Four solar cables meet in a welded joint inside a hard polypropylene core, and the core needs a weatherproof outer body.

Measure from the core's wide end, x toward the single cable. The core is 8.4 thick and 28 wide up to x = 35, then narrows to 8.4 wide at x = 51. Its studs reach z = ±7.2 and its side ribs y = ±15.2; both may locate it in your tool. Slots through it are there for you to key into. The pins of its tool leave eight holes, 2.5 across, down to the sheaths from above and below: at x = 7.5, y = −10, 0 and 10, and at x = 47.5, y = 0. Fill them.

Three cables leave at x = 0, at y = −10, 0 and 10. One leaves at x = 51, y = 0. All are 6.0 across with polyolefin sheaths. Bare copper lies between x = 12 and 43, and needs 20 mm of path along each sheath to open air, for 1500 V.

The cables get bent in handling. Air is −40 to +85 °C, the body up to 105 °C. It goes in a 22 mm gap. 60,000 a year.

The body must seal on four sheaths, stay on the core and ease the cables' bending. An olefin TPE, injection moulded over core and cables, bonds to both polyolefins and fills the core's slots and pin holes.

It measures 31 × 15 over the core. That leaves 3.3 above and below and 1.5 at the flanks, with a 0.3 skin over studs and ribs. These thin layers avoid one thick, sinking mass.

It starts 10 ahead of the core and ends 24 beyond it. From the bare copper the path along a sheath is 12 + 10 = 22 mm at the wide end and 75 − 43 = 32 mm at the other.

Both ends taper. The wide one comes down to 7.5 high, and the neck to 7.2 across, only 0.6 around its cable. The soft body so gets more flexible toward its ends and spreads the bend.

The sides are drafted by 1° from a parting plane through the cables' axes.

CAD program (CadQuery, mm):

```python
"""Outer mould. x starts at its own wide end, 10 ahead of the core's: x here is the brief's x + 10."""

from math import radians, tan
import cadquery as cq

DRAFT = 1
SINK = 0.5  # how far a feature reaches into the body that carries it
CABLE_D = 6
LEAD_PITCH = 10
JUNCTION_ROWS = [(0, 27.5, 7.5, 1.5), (10, 31, 15, 2.5), (46, 31, 15, 2.5), (63, 10.5, 15, 2.5), (74, 10.5, 15, 2.5), (85, 7.2, 7.2, 3)]
JUNCTION_L = JUNCTION_ROWS[-1][0]
INNER_PLAN = [(10, 14), (45, 14), (61, 4.2)]  # x, half width
INNER_H, INNER_EDGE = 8.4, 1.5
KEYS, KEY_W = [(20, LEAD_PITCH / 2, 15, 0), (44.5, 9.2, 15, -17)], 1.6  # x, y, length and angle of the slots that key the outer mould
SIDE_RIBS, STUDS = (15, 28, 41), [(23, LEAD_PITCH), (23, -LEAD_PITCH), (45, 0)]  # they centre the inner mould in the second tool
RIB_L, RIB_W, STUD_D, RIB_TAPER, RIB_PLAY = 6, 0.8, 2.4, 10, 0.3
BARE_START, BARE_END = 22, 53  # stripped length at the splice
SUPPORT_D, SUPPORT_INSET = 2.5, 4.5  # pins of the first tool, which hold each sheath's end from above and below


def sheaths(reach):
    """The four cables where they lie in the junction, and that far out of it."""
    leads = (
        cq.Workplane("YZ", origin=(-reach, 0, 0))
        .pushPoints([(k * LEAD_PITCH, 0) for k in (-1, 0, 1)])
        .circle(CABLE_D / 2)
        .extrude(BARE_START + reach)
    )
    trunk = cq.Workplane("YZ", origin=(BARE_END, 0, 0)).circle(CABLE_D / 2).extrude(JUNCTION_L + reach - BARE_END)
    return leads.union(trunk)


def inner_body():
    # upper half, mirrored once its edges and key slots are in
    body = (
        cq.Workplane("XY")
        .polyline([(x, -y) for x, y in INNER_PLAN] + INNER_PLAN[::-1])
        .close()
        .extrude(INNER_H / 2, taper=DRAFT)
        .faces(">Z")
        .edges("not |Y")
        .fillet(INNER_EDGE)
    )
    for x, y, length, angle in KEYS:
        for side in (1, -1):
            key = (
                cq.Workplane("XY")
                .pushPoints([(x, side * y)])
                .slot2D(length, KEY_W, side * angle)
                .extrude(INNER_H, taper=-DRAFT)
            )
            body = body.cut(key)
    body = body.mirror("XY", union=True)

    # studs and ribs widen from their tips towards the body
    _, width, height, _ = JUNCTION_ROWS[1]
    studs = (
        cq.Workplane("XY", origin=(0, 0, RIB_PLAY - height / 2))
        .pushPoints(STUDS)
        .circle(STUD_D / 2)
        .extrude((height - INNER_H) / 2, taper=-RIB_TAPER)
    )
    ribs = (
        cq.Workplane("XZ", origin=(0, width / 2 - RIB_PLAY, 0))
        .pushPoints([(x, 0) for x in SIDE_RIBS])
        .slot2D(RIB_L, RIB_W)
        .extrude(width / 2 - INNER_PLAN[0][1], taper=-RIB_TAPER)
    )
    supports = (
        cq.Workplane("XY", origin=(0, 0, CABLE_D / 2 - SINK))
        .pushPoints([(BARE_START - SUPPORT_INSET, k * LEAD_PITCH) for k in (-1, 0, 1)] + [(BARE_END + SUPPORT_INSET, 0)])
        .circle(SUPPORT_D / 2)
        .extrude(INNER_H / 2, taper=-DRAFT)
    )
    return (
        body.union(studs)
        .union(studs.mirror("XY"))
        .union(ribs)
        .union(ribs.mirror("XZ"))
        .cut(supports)
        .cut(supports.mirror("XY"))
    )


def junction_body():
    sections = []
    for x, width, height, edge in JUNCTION_ROWS:
        half, top = width / 2, width / 2 - height / 2 * tan(radians(DRAFT))
        outline = [(half, 0), (top, height / 2), (-top, height / 2), (-half, 0), (-top, -height / 2), (top, -height / 2), (half, 0)]
        section = cq.Sketch().polygon(outline).vertices(">Y or <Y").fillet(edge)
        sections.append(section.moved(cq.Location((0, 0, x))))
    return cq.Workplane("YZ").placeSketch(*sections).loft(ruled=True)


result = junction_body().cut(inner_body()).cut(sheaths(SINK))
```
